This is the right half of a vacuum cleaner's rear body: battery housing, pistol grip and foot. Positions are (x rearward, z up) in the parting plane, from the bin's axis at its rim. Eight 2.9 x 13 mm tapping screws enter from this side and bite in the left half. Those at (61, 17) and (63, 65) clamp a 3 mm tongue that carries the motor head, those at (114.5, -40) and (126, -76) pass through 2.9 mm lugs of the grip's back, and those at (147, 21), (145, 46), (68, -106) and (134, -100) clamp the left half itself. The left half's edge has a lip 0.9 mm thick and 1.5 mm high, 1.1 mm inside the outer surface. Each tongue screw carries up to 190 N, shared by both halves. Inside are a lithium battery, 70 x 58 mm, centred at (103.5, 38.6), and a control board, flat at z -113.5. The board carries a charging jack for a 5.5 x 2.1 mm plug, which enters from the rear at z -105.4, and a lamp that shows through this side at (141, -109.9). A trigger, 14 mm wide and 18 mm high, has its front at (86, -18) and slides 2.2 mm rearward between the halves. Behind it a microswitch, 5.3 mm thick, is held between posts at (109.1, -13.85) and (109.1, -22.15). An exhaust grille snaps into the flat side, between x 52 and 135.5 and z 29 and 57. The round motor head and the bin, up to 60 mm in radius, stand in front and need clearance. 100,000 a year.

A hollow, closed-looking half with many inner features suits injection moulding, with everything drawn square to the parting plane. The lithium cells call for a flame-retardant grade, so it is ABS V0, with 2 mm walls and a painted outside.

The edge has a recess 1.7 mm deep for the 1.5 mm lip, so the outer surfaces meet first.

Wells of 6.2 mm sink the screw heads to 3.5 mm from the parting plane. A 13 mm screw then reaches 9.5 mm past the plane, which leaves 8 mm of thread in the left half behind the tongue. The towers round the wells are 9 mm across, so their walls are 1.4 mm.

At the tongue, half of 190 N bears on 2 mm of plastic: 95 / (2 × 2.9) = 16 MPa, which ABS carries. Gussets brace these two towers.

Thin ribs cradle the battery's ends and hold the board's edge, so neither needs its own screws.

The model, in FreeCAD:

```python
"""Right shell."""

import FreeCAD as App
import Part
from FreeCAD import Vector
from math import hypot, pi, radians, sin, tan

WALL, GAP, DRAFT = 2, 0.2, 0.6
BAND_R = 53
WAIST_R = 48
HEAD_R = 60
STEP_Z = 27
WAIST_Z = 29
RIM_Z = 60.5
SEAM_X = 55.5
CLEAR_D, WELL_D, TOWER_D = 3.2, 6.2, 9  # for 2.9 tapping screws
HOUSING = ([(20, 5, 5), (164.5, 5, 12), (149.5, 71, 12), (20, 71, 5)],
           [(25, 25, 2), (141, 25, 4), (133, 60, 4), (25, 60, 2)], 32)
LOOP = ([(38, 24, 3), (38, -118, 29), (162, -118, 4), (161, -98, 4), (57.5, -92.5, 16), (59.5, -1, 2), (104, -1, 3), (104, 24, 3)],
        [(47.5, 21, 2), (47.5, -115.5, 21), (149, -115.5, 2), (149, -101, 2), (54, -99.5, 14), (54.5, 15, 2), (92, 15, 2), (92, 21, 2)], 25)
CROWN = [(0, 0), (0.25, 0.04), (0.5, 0.13), (0.7, 0.28), (0.85, 0.48), (0.95, 0.73), (1, 1)]  # share of the width, share of the way to the side outline
SPINE = [(15, 80, 14, 33), (94, 76.5, 9, 24), (110, 69, 6, 14)]  # x, top, half width at the top and at the root
GRIP = [(12, 81, 129, 18), (1, 86, 126, 17), (-10, 90, 127, 16.5), (-22, 93.5, 131, 16.5), (-35, 96.5, 135.5, 16.5), (-48, 99.5, 140, 17),
        (-61, 103, 144.5, 17), (-73, 106, 148, 17), (-84, 107, 151.5, 17.5), (-93, 103, 155, 19.5), (-103, 93, 158, 22.5)]  # z, front, back, half width
GRIP_BACK = [(110.5, -6, 3), (135.5, -84, 25), (143, -95.5, 6), (185, -96.3), (185, -4.6)]
TONGUE_SCREWS, GRIP_SCREWS = [(61, 17), (63, 65)], [(114.5, -40), (126, -76)]
SHELL_SCREWS = [(147, 21), (145, 46), (68, -106), (134, -100)]
TONGUE_T, SCREW_Y = 3, 3.5
GRILLE_RIDGE = [(52, 29, 2), (135.5, 29, 2.5), (129.5, 57, 2.5), (58.5, 57, 2)]
GRILLE_Y = 30
TRIGGER_X, TRIGGER_Z, TRIGGER_W, TRIGGER_H, TRIGGER_L, TRIGGER_TRAVEL = 86, -18, 14, 18, 14, 2.2
STOP_X = TRIGGER_X + TRIGGER_L + TRIGGER_TRAVEL
MICRO_X = STOP_X + 2
MICRO_PEG_X = 4.9
MICRO_PITCH = 8.3
MICRO_W = 5.3
GUIDES = [(113, -3), (119.5, -58), (117, -88)]  # the leads' way down the grip
CELL_L = 65
POCKET_D = 18.6
CELL_PITCH = 19.7
PACK_X = 71
PACK_Z = 38.6
TUBE_D = POCKET_D + 2.4
CARRIER_T = 2
COVER_T = 0.25
BOARD_X, BOARD_Z, BOARD_L, BOARD_W, BOARD_T, BOARD_NOTCHES = 75, -113.5, 82, 36, 1.6, (9, 56)
JACK_H, LAMP_X, LAMP_H = 6.5, 66, 2
BIN_FOOT_R = 50
BIN_Z = -114.5


def side(y):
    """The plane of (x, z) outlines at y; it looks toward the left side."""
    return App.Placement(Vector(0, y, 0), App.Rotation(Vector(1, 0, 0), 90))


def outline(plane, corners):
    """A closed wire through (u, v) or (u, v, corner radius)."""
    bends = []
    for a, b, c in zip(corners[-1:] + corners[:-1], corners, corners[1:] + corners[:1]):
        tip, r = Vector(b[0], b[1], 0), b[2] if len(b) > 2 else 0
        p, q = ((Vector(m[0], m[1], 0) - tip).normalize() for m in (a, c))
        half = p.getAngle(q) / 2
        points = (tip + p * (r / tan(half)), tip + (p + q).normalize() * (r / sin(half) - r), tip + q * (r / tan(half)))
        bends.append((r, [plane.multVec(point) for point in points]))
    edges = []
    last = bends[-1][1][2]
    for r, (start, middle, end) in bends:
        edges.append(Part.LineSegment(last, start).toShape())
        if r:
            edges.append(Part.Arc(start, middle, end).toShape())
        last = end
    return Part.Wire(edges)


def rect(u0, u1, v0, v1, r=0):
    return [(u0, v0, r), (u1, v0, r), (u1, v1, r), (u0, v1, r)]


def inset(corners, d):
    """An anticlockwise outline moved inward by d."""
    out = []
    for a, b, c in zip(corners[-1:] + corners[:-1], corners, corners[1:] + corners[:1]):
        p, q = (Vector(m[1] - n[1], n[0] - m[0], 0).normalize() for m, n in ((a, b), (b, c)))
        move, r = (p + q) * (d / (1 + p.dot(q))), b[2] if len(b) > 2 else 0
        out.append((b[0] + move.x, b[1] + move.y, r and max(r - (d if p.cross(q).z > 0 else -d), 0.5)))
    return out


def loft(wires, ruled=False):
    return Part.makeLoft(wires, True, ruled, False, 8)


def pad(plane, corners, depth, draft=DRAFT):
    """Extrudes an outline; it narrows by the draft as it goes, or widens if that is negative."""
    base = outline(plane, corners)
    if not draft:
        return Part.Face(base).extrude(plane.Rotation.multVec(Vector(0, 0, depth)))
    far = plane * App.Placement(Vector(0, 0, depth), App.Rotation())
    end = outline(far, inset(corners, abs(depth) * tan(radians(draft))))
    return loft([base, end], True)


def peg(base, way, d, length, draft=DRAFT):
    """A round post or hole of diameter d at its base."""
    if not draft:
        return Part.makeCylinder(d / 2, length, Vector(*base), way)
    end = d / 2 - length * tan(radians(draft))
    return Part.makeCone(d / 2, end, length, Vector(*base), way)


AFT = Vector(1, 0, 0)
LEFT = Vector(0, -1, 0)


def crown(middle, flat, half, wall):
    pairs = list(zip(inset(middle, wall), inset(flat, 0.6 * wall)))
    return loft([outline(side((wall - half) * t), [[a + (b - a) * f for a, b in zip(p, q)] for p, q in pairs]) for t, f in CROWN])


def spine(wall):
    across = App.Rotation(Vector(1, 1, 1), 120)  # u along y, v along z
    return loft([outline(App.Placement(Vector(x, 0, 0), across),
                         [(0, 62 - wall / 4), (0, top - wall), (wall / 2 - crest, top - wall - 0.4, 5 - wall), (1.8 * wall - root, 62 - wall / 4)])
                 for x, top, crest, root in SPINE], True)


def grip(wall):
    wires = []
    for above, (z, *row), below in zip(GRIP[:1] + GRIP, GRIP, GRIP[1:] + GRIP[-1:]):
        front, back, half = (v + way * wall * hypot(1, (a - b) / (above[0] - below[0])) for v, way, a, b in zip(row, (1, -1, -1), above[1:], below[1:]))
        arc = Part.Ellipse(Vector((front + back) / 2, 0, z), (back - front) / 2, half).toShape(pi, 2 * pi)
        wires.append(Part.Wire([arc, Part.LineSegment(Vector(back, 0, z), Vector(front, 0, z)).toShape()]))
    return loft(wires)


def bodies(wall):
    return crown(*HOUSING, wall), spine(wall), crown(*LOOP, wall), grip(wall)


def handle(wall):
    first, *others = bodies(wall)
    return first.fuse(others)


def parting_slab(wall, y0, y1):
    """The parting face at a depth in the wall, extruded from y0 to y1."""
    first, *others = [face.translated(Vector(0, y0, 0)).extrude(Vector(0, y1 - y0, 0))
                      for body in bodies(wall) for face in body.Faces if face.CenterOfMass.y > -0.01]
    return first.fuse(others)


def lap(outer, inner, depth):
    """The band of the parting face between two depths in the wall, sunk into the shell."""
    return parting_slab(outer, 1, depth).cut(parting_slab(inner, 2, depth - 1))


def head_room():
    """What the shells leave free for the head and the bin."""
    profile = [(0, -125), (58, -125), (58, BIN_Z + 4.6), (BIN_FOOT_R + 0.9, BIN_Z + 4.6), (BAND_R + 0.3, -22), (BAND_R + GAP, STEP_Z + GAP),
               (WAIST_R + 0.3, WAIST_Z + GAP), (HEAD_R + 0.4, RIM_Z), (0, RIM_Z)]
    wire = Part.makePolygon([Vector(x, 0, z) for x, z in profile + profile[:1]])
    room = Part.Face(wire).revolve(Vector(0, 0, 0), Vector(0, 0, 1), 360)
    return room.fuse(pad(App.Placement(Vector(0, 0, RIM_Z - 0.1), App.Rotation()), rect(0, SEAM_X + GAP, -45, 45), 25))


def shell_ribs():
    """Ribs of either shell, drawn on the left and long enough to reach its wall."""
    top, bottom, end = TRIGGER_Z + TRIGGER_H / 2 + GAP, TRIGGER_Z - TRIGGER_H / 2 - GAP, CARRIER_T + COVER_T + GAP
    parts = []
    for x, z in TONGUE_SCREWS:  # gussets of the two posts that carry the head
        parts.append(pad(side(-9), rect(x - 6.3, x + 6.3, z - 0.6, z + 0.6), 24, -DRAFT))
    for z in (PACK_Z - 24, PACK_Z + 24):  # the battery's cradles
        for x in (PACK_X + 3, PACK_X + CELL_L - 3):
            parts.append(pad(side(-12.5), rect(x - 0.5, x + 0.5, *sorted((z, z + (z - PACK_Z) / 2))), 21, -DRAFT))
        for x0, x1 in ((PACK_X - 10, PACK_X + 7), (PACK_X + CELL_L - 7, PACK_X + CELL_L + 8)):
            parts.append(pad(side(-12), rect(x0, x1, z - 0.5, z + 0.5), 22, -DRAFT))
    ribs = parts[0].fuse(parts[1:])
    for z in (PACK_Z - CELL_PITCH, PACK_Z + CELL_PITCH):
        ribs = ribs.cut(peg((PACK_X - end, -CELL_PITCH / 2, z), AFT, TUBE_D + 0.1, CELL_L + 2 * end, 0))
    for z in (top + 0.05, bottom - 1.25):  # the trigger's guides and its stop
        ribs = ribs.fuse(pad(side(0), rect(TRIGGER_X, TRIGGER_X + TRIGGER_L - 1.6, z, z + 1.2), 20, -DRAFT))
    ribs = ribs.fuse(pad(side(-TRIGGER_W / 2 - GAP), rect(TRIGGER_X, STOP_X + 1, TRIGGER_Z - 0.6, TRIGGER_Z + 0.6), 12, -DRAFT))
    ribs = ribs.fuse(pad(side(0), rect(STOP_X, MICRO_X - 0.1, bottom - 2, top + 2), 20, -DRAFT))
    ribs = ribs.cut(peg((STOP_X - 1, 0, TRIGGER_Z), AFT, 4.4, 4, 0))
    for z in (TRIGGER_Z - MICRO_PITCH / 2, TRIGGER_Z + MICRO_PITCH / 2):
        ribs = ribs.fuse(peg((MICRO_X + MICRO_PEG_X, -MICRO_W / 2 - 0.05, z), LEFT, 5, 16, -DRAFT))
        ribs = ribs.cut(peg((MICRO_X + MICRO_PEG_X, -MICRO_W / 2, z), LEFT, 2.8, 9))
    for z in (top - 1, bottom + 1):  # slots for the trigger's blades
        ribs = ribs.cut(pad(side(1), rect(STOP_X - 1, MICRO_X + 0.5, z - 1, z + 1), 4.3))
    for x in BOARD_NOTCHES:
        ribs = ribs.fuse(pad(side(4 - BOARD_W / 2), rect(BOARD_X + x - 0.6, BOARD_X + x + 0.6, BOARD_Z - 6, BOARD_Z + 5), 12, -DRAFT))
    ribs = ribs.cut(pad(side(1.9 - BOARD_W / 2), rect(BOARD_X, BOARD_X + BOARD_L, BOARD_Z, BOARD_Z + BOARD_T + GAP), -3, -8))
    for x, z in GUIDES:
        ribs = ribs.fuse(pad(side(0), rect(x - 5.5, x + 5.5, z - 0.6, z + 0.6), 20, -DRAFT))
    return ribs.fuse([
        pad(side(0), rect(44, 62, -6, -4.8), 27, -DRAFT),  # bulkheads at both ends of the strut
        pad(side(0), rect(58.5, 59.7, -120, -80), 27, -DRAFT),
    ])


def shell_openings():
    """What is cut from the shells' rims: for the head, the trigger and a 5.5 x 2.1 charging plug."""
    trigger = rect(TRIGGER_X - 2, TRIGGER_X + TRIGGER_L, TRIGGER_Z - TRIGGER_H / 2 - 0.25, TRIGGER_Z + TRIGGER_H / 2 + 0.25)
    return [
        head_room(),
        pad(side(2), trigger, TRIGGER_W / 2 + GAP + 2),
        peg((BOARD_X + BOARD_L, 0, BOARD_Z + BOARD_T + JACK_H), AFT, 11, 8, 0),
    ]


def screw_faces():
    return [(x, z, TONGUE_T / 2) for x, z in TONGUE_SCREWS + GRIP_SCREWS] + [(x, z, 0) for x, z in SHELL_SCREWS]


def shell():
    """The right shell, drawn on the left."""
    posts = shell_ribs()
    for x, z, y in screw_faces():
        posts = posts.fuse(peg((x, -y, z), LEFT, TOWER_D, 32, -DRAFT))
        posts = posts.cut(peg((x, -y, z), LEFT, CLEAR_D, SCREW_Y))
    part = handle(0).cut(handle(WALL).cut(posts))
    part = part.cut(lap(1, 2.4, -1.7))
    for x, z, y in screw_faces():
        part = part.cut(peg((x, -SCREW_Y, z), LEFT, WELL_D, 32, -DRAFT))
    part = part.cut(peg((BOARD_X + LAMP_X, -BOARD_W / 2, BOARD_Z + BOARD_T + LAMP_H), LEFT, 3.2, 10, 0))
    for opening in shell_openings():
        part = part.cut(opening)
    part = part.cut(pad(side(2), inset(GRIP_BACK, -0.3), 30))
    part = part.cut(pad(side(2 - GRILLE_Y), inset(GRILLE_RIDGE, -0.1), 6, 0))
    return part.removeSplitter()


result = shell().mirror(Vector(0, 0, 0), Vector(0, 1, 0))
Part.show(result)
```
